The polyethylene (HDPE) tank of a spraying multicopter has a plain moulded wall, 3 mm thick, and needs a threaded outlet at its lowest point for the pump's supply of up to 5 litres a minute. From the tank's outer face downward, there is a flat of 60 mm diameter to build on; a screw cap with an M40 x 2 inside thread and a skirt 14 mm deep closes on a flat gasket of 28 x 40 mm, 2 mm thick before it is squeezed to 1.7 mm. It must stay tight for the tank's life while the cap is removed by hand, and 200 are needed a year.

A joint that stays tight on a polyethylene wall is best welded, so the neck is HDPE like the tank. It is round throughout, which suits turning from thick-walled tube and spin-welding to the tank.

A flange of 52 mm diameter and 3.5 mm thickness gives the weld its area and stays inside the 60 mm flat. On the flange's tank side a tongue of 31.6 mm diameter reaches 3 mm into the wall, to centre the neck in a 32 mm hole and end flush inside, so that no liquid is trapped behind a lip. A 32 mm tongue would have no play to spin in that hole; this one has 0.2 mm all round. The weld melts away about 0.5 mm, and with a flange of only 3 mm the tongue would end that much proud inside. The flange therefore carries 0.5 mm more on its tank side for the weld to melt, and is 3 mm thick once welded.

The neck is 20 mm tall. The cap's skirt then ends 4.7 mm short of the flange, and the gasket is always reached first. The thread starts 6 mm from the tank's face, after a relief for the tool.

The bore is 28 mm, the gasket's own, and leaves 4.6 mm of wall under the thread, stiff enough for a hand-tightened cap.

The part in CadQuery (millimetres):

```python
"""Outlet neck. z = 0 is the tank's outer face, and +z points away from the tank: down, in use."""

import cadquery as cq

LEAD_IN = 0.5
TANK_WALL = 3
OUTLET = dict(flange_d=52, flange_h=3, thread_d=40, pitch=2, height=20, bore=28)  # M40 x 2
NECK_TONGUE = 2
TONGUE_PLAY = 0.2  # all round, for the tongue to spin in the tank's hole
WELD_MELT = 0.5  # stock on the flange's tank side, which the weld melts away


def spin(*points):
    """Revolves (radius, z) points about z."""
    return cq.Workplane("XZ").polyline(points).close().revolve(360, (0, 0), (0, 1))


def neck_outside(flange_d, flange_h, thread_d, pitch, height, bore):
    r, root = thread_d / 2, thread_d / 2 - 0.7 * pitch
    relief = flange_h + 1.5 * pitch
    tongue = bore / 2 + NECK_TONGUE - TONGUE_PLAY
    return [
        (root, height),
        (r, height - 0.7 * pitch),
        (r, relief),
        (root, relief),
        (root, flange_h),
        (flange_d / 2, flange_h),
        (flange_d / 2, -WELD_MELT),
        (tongue, -WELD_MELT),
        (tongue, LEAD_IN - TANK_WALL),
        (tongue - LEAD_IN, -TANK_WALL),
    ]


OUTLET_INSIDE = [(OUTLET["bore"] / 2, OUTLET["height"]), (OUTLET["bore"] / 2, -TANK_WALL)]

result = spin(*neck_outside(**OUTLET), *reversed(OUTLET_INSIDE))
```
